The hood of a gas grill is a curved sheet between two end caps, which will follow its outline and lap its ends. Design the sheet.

Datum: the hinge axis, at the grill's middle.
- The caps' inner faces are 718 mm apart.
- The firebox's rear wall ends at the axis's height; its outer face is 30 mm behind it. Fumes leave above the wall. The hood opens 94 degrees and must clear it.
- In front, two rubber bumpers 5 mm high, in 6 mm holes, rest on a panel 105 mm below the axis. They sit 456 mm forward and 320 mm to each side.
- A handle is held by M6 screws 283 mm to each side, 52 mm below the axis, on an upright face.
- A thermometer with a 10 mm stem and a 200 mm wide badge needs a face that a standing cook can read. The badge has two 4 mm locating pegs, 94 mm to each side of the stem and 74 mm below it along the face.
- A rack 30 to 150 mm forward and 35 mm up needs 80 mm for food.
- Top at most 250 mm above the axis.
- Weather and heat; 20,000 a year.

One sheet of 0.8 mm 430 stainless, blanked, pierced and folded, makes the front, top and back without a seam. It is 712 mm long, so 3 mm stays free at each cap.

The front rises upright for the handle, then leans back 18 degrees through a 150 mm radius, which turns the thermometer toward the cook. The top is 205 mm above the axis. The back slopes down from it and still leaves about 97 mm over the rack's rear edge.

The rear edge decides whether the hood opens. It ends 39 mm above the axis, which leaves a slot of that height for the fumes. Opened 94 degrees, this edge swings down behind the wall and passes it by nearly 5 mm; ending it below about 34 mm would make it strike.

Flanges of 20 mm in front and 22 mm behind stiffen the long edges, and the front one carries the bumpers.

CAD program (CadQuery, mm):

```python
"""Hood shell. The hinge axis lies at Y 195, Z 1035; Y points to the rear and Z up."""

from itertools import pairwise
from math import radians, tan
import cadquery as cq

SKIN = 0.8
CLEAR_M6 = 6.6
HOOD_FRONT = -272
HOOD_LOW = 935
HOOD_KNEE = 1020
HOOD_TOP = 1240
HOOD_LEAN = 18
CAP_X = 359
HOOD_REAR = 255
HOOD_HEEL = 1074
HANDLE_X = 283
HANDLE_Z = 983
DIAL_UP = 124
PLATE_DOWN = 74
PEG_X = 94
HOOD_LINE = [(HOOD_REAR - 22, HOOD_HEEL), (HOOD_REAR, HOOD_HEEL), (HOOD_REAR, 1110, 40), (55, HOOD_TOP, 60),
             (HOOD_FRONT + (HOOD_TOP - HOOD_KNEE) * tan(radians(HOOD_LEAN)), HOOD_TOP, 45), (HOOD_FRONT, HOOD_KNEE, 150),
             (HOOD_FRONT, HOOD_LOW), (HOOD_FRONT + 20, HOOD_LOW)]

DIAL = cq.Workplane(cq.Plane(origin=(0, HOOD_FRONT, HOOD_KNEE), xDir=(1, 0, 0),
                             normal=(0, -1, tan(radians(HOOD_LEAN)))))
BUMPERS = cq.Workplane(cq.Plane(origin=(0, HOOD_FRONT + 11, HOOD_LOW), xDir=(1, 0, 0), normal=(0, 0, -1)))
HANDLE_FEET = cq.Workplane("XZ", origin=(0, HOOD_FRONT, HANDLE_Z))


def band(t, *line):
    """Section of a folded sheet that lies to the left of a line with left turns; a corner's third number is its inside radius, else t."""
    near = [cq.Vector(*p[:2]) for p in line]
    left = [cq.Vector(0, 0, 1).cross((b - a).normalized()) for a, b in pairwise(near)]
    far = [p + (a + b) * (t / (1 + a.dot(b))) for p, a, b in zip(near, left[:1] + left, left + left[-1:])]
    section = cq.Sketch().polygon([p.toTuple() for p in [*near, *far[::-1], near[0]]])
    for corner, outer, inner in list(zip(line, near, far))[1:-1]:
        radius = (*corner, t)[2]
        section = section.reset().vertices(cq.selectors.NearestToPointSelector(inner.toTuple())).fillet(radius)
        section = section.reset().vertices(cq.selectors.NearestToPointSelector(outer.toTuple())).fillet(radius + t)
    return section.reset()


result = (
    cq.Workplane("YZ")
    .placeSketch(band(SKIN, *HOOD_LINE))
    .extrude(CAP_X - 3, both=True)
    .copyWorkplane(DIAL)
    .pushPoints([(0, DIAL_UP)])
    .hole(10.5, 4)
    .copyWorkplane(DIAL)
    .pushPoints([(way * PEG_X, DIAL_UP - PLATE_DOWN) for way in (-1, 1)])
    .hole(4.2, 4)
    .copyWorkplane(HANDLE_FEET)
    .pushPoints([(-HANDLE_X, 0), (HANDLE_X, 0)])
    .hole(CLEAR_M6, 4)
    .copyWorkplane(BUMPERS)
    .pushPoints([(-320, 0), (320, 0)])
    .hole(6, 4)
)
```
